Inside the welded frame of a double-sided roof sign, upright supports carry the two 9 mm face panels back to back. The frame's opening is 460 mm high and the frame is 60 mm deep. Five supports stand at 425 mm centres, and on each a panel is fixed 170 mm above and below mid-height with M6 x 16 countersunk screws. Both panels use the same heights and should sit a little inside the frame's faces. Storm wind presses on one side of the sign with 3 kN in all, so an inner support gets about 0.7 kN, spread over its height. With five to a sign, the yearly number is 15. Rain gets in behind the panels.

Steel flat bar of 30 x 20 mm, sawn to 460 mm, is welded between the frame's top and bottom members. The wind gives 0.7 kN x 460 mm / 8, about 40 Nm, and only 20 MPa, so the screws decide the section.

Screws from both panels go into the same hole. Each goes 7 mm into the bar after 9 mm of panel, so 20 mm of thickness keeps the two tips 6 mm apart. One tapped hole right through then serves both sides, and there are two holes instead of four. The 30 mm face gives each panel a flat landing.

With the bar in the middle of the 60 mm frame, the panels end 11 mm inside its faces. The holes are drilled and tapped once the frame is welded, so heat can't shift them.

CAD program (CadQuery, mm):

```python
"""Sign batten."""

import cadquery as cq

M6 = 6
SIGN_H = 620
SIGN_TUBE = (80, 60, 3)
BATTEN = (30, 20)
FACE_SCREW_Y = 170

batten = (
    cq.Workplane("XY")
    .box(*BATTEN, SIGN_H - 2 * SIGN_TUBE[0])
    .faces(">Y")
    .workplane(origin=(0, 0, 0))
    .pushPoints([(0, -FACE_SCREW_Y), (0, FACE_SCREW_Y)])
    .hole(M6)
)

result = batten
```
